- Side of a rover's body, between floor plate and top plate, which are 203 mm apart. It keeps dust out and carries half of deck, mast and instruments: about 60 N, more over bumps.
- Datum: x = 0 at the rocker pivot, forward positive; heights from mid-wall.
- M4 screws through the floor at x = -282, -164, -76 and 72, and through the top at -271, -179, -87 and 5, all 13 mm inside the wall's outer face. Only their heads can be reached.
- The end covers' corners are at x = -305 and 95. The covers lap over the wall's outside, with M4 screws at x = -290 (heights -35 and 70) and x = 80 (-70 and 60).
- A channel under the mast has M4 threads against the inner face at x = -47 and 47, heights 74.5 and 88.5.
- Two a year.

Every screw but the channel's needs a thread in the wall, and no hand gets behind it once the body is shut. So the wall has 5.4 mm holes for pressed-in clinch nuts: four in each lip and four for the end covers. The channel brings its own threads, and there the wall has four 4.5 mm clearance holes.

It is a shallow channel of 1.5 mm 5052, laser-cut and bent twice. Each lip reaches 22 mm inward from the outer face, which puts the screws near the lip's middle. The lips also keep the thin sheet straight and give the top plate a ledge to slide on. The load runs down the sheet in its own plane, where it is stiff.

The wall runs from x = -300 to 90, 5 mm short of each corner, so the end covers can bend round without touching it.

The part in OpenSCAD (millimetres):

```openscad
/* Right wall, lying outside down: X runs rearward from the rocker pivot, against the brief's x, and Y up from mid-wall.
   The left wall is drawn first, with X forward as in the brief, and then mirrored. */

$fn = 96;

CLEAR_M4 = 4.5;  // ISO 273, medium
CLINCH_HOLE = 5.4;
BODY_REAR = -380;
BODY_FRONT = 170;
CORNER = 75;
FLOOR_Z = 375;
FLOOR_T = 4;
WALL_T = 1.5;
WALL_BEND = 2;
WALL_LIP = 22;
FRAME_T = 4;
SHEET_T = 2;
DECK_Z = 592;
PANEL_T = 6;
FLOOR_TOP = FLOOR_Z + FLOOR_T;
FRAME_TOP = DECK_Z - PANEL_T;
WALL_TOP = FRAME_TOP - FRAME_T;
WALL_H = WALL_TOP - FLOOR_TOP;
LIP_SCREW = 13;
// a driver reaches them over the rockers, and the mast bearer slides in over their nuts
LAP_SCREW = 15;
LAP_SCREW_Z_FRONT = [-70, 60];
LAP_SCREW_Z_REAR = [-35, 70];
DECK_SCREWS_X = [for (k = [0:3]) -271 + 92 * k];
FLOOR_SCREWS_X = [-282, -164, -76, 72];
BEARER_HALF = 33;
BEARER_DEPTH = 30;
BEARER_STEP = 2;
BEARER_TAB = 16;
BEARER_SCREW_PITCH = 14;
eps = 0.01;

function corners(x, y, at = [0, 0]) =
    [for (i = [-1, 1], j = [-1, 1]) at + [i * x, j * y]];

CORNER_SCREWS = concat(
    [for (z = LAP_SCREW_Z_REAR) [BODY_REAR + CORNER + LAP_SCREW, z]],
    [for (z = LAP_SCREW_Z_FRONT) [BODY_FRONT - CORNER - LAP_SCREW, z]]
);

BEARER_KNEE = WALL_BEND + SHEET_T;
BEARER_SCREWS = corners(
    BEARER_HALF + BEARER_KNEE + WALL_BEND + BEARER_TAB / 2,
    BEARER_SCREW_PITCH / 2,
    [0, WALL_H / 2 - BEARER_KNEE - (BEARER_STEP + BEARER_DEPTH) / 2]
);  // on a side wall
WALL_FLAT = WALL_H / 2 - WALL_T - WALL_BEND;

module drilled(points, diameter) {
    for (p = points)
        translate([p[0], p[1], -eps])
            cylinder(d = diameter, h = WALL_T + 2 * eps);
}

// A trough with its lower corners rounded about the bend axes.
module trough(radius, top) {
    axis_z = WALL_T + WALL_BEND;
    hull() {
        for (side = [-1, 1])
            translate([side * WALL_FLAT, axis_z])
                circle(r = radius);
        translate([-WALL_FLAT - radius, axis_z])
            square([2 * (WALL_FLAT + radius), top - axis_z]);
    }
}

module wall_section() {
    difference() {
        trough(WALL_T + WALL_BEND, WALL_LIP);
        trough(WALL_BEND, WALL_LIP + 1);
    }
}

// The holes for the clinch nuts in the two flanges.
module lip_holes(top_holes, bottom_holes) {
    translate([0, WALL_H / 2, 0])
        rotate([90, 0, 0])
            drilled([for (x = top_holes) [x, LIP_SCREW]], CLINCH_HOLE);
    translate([0, -WALL_H / 2 + WALL_T, 0])
        rotate([90, 0, 0])
            drilled([for (x = bottom_holes) [x, LIP_SCREW]], CLINCH_HOLE);
}

module left_wall() {
    x0 = BODY_REAR + CORNER + 5;
    x1 = BODY_FRONT - CORNER - 5;
    difference() {
        translate([x0, 0, 0])
            rotate([90, 0, 90])
                linear_extrude(height = x1 - x0)
                    wall_section();
        lip_holes(DECK_SCREWS_X, FLOOR_SCREWS_X);
        drilled(CORNER_SCREWS, CLINCH_HOLE);
        drilled(BEARER_SCREWS, CLEAR_M4);
    }
}

mirror([1, 0, 0])
    left_wall();
```
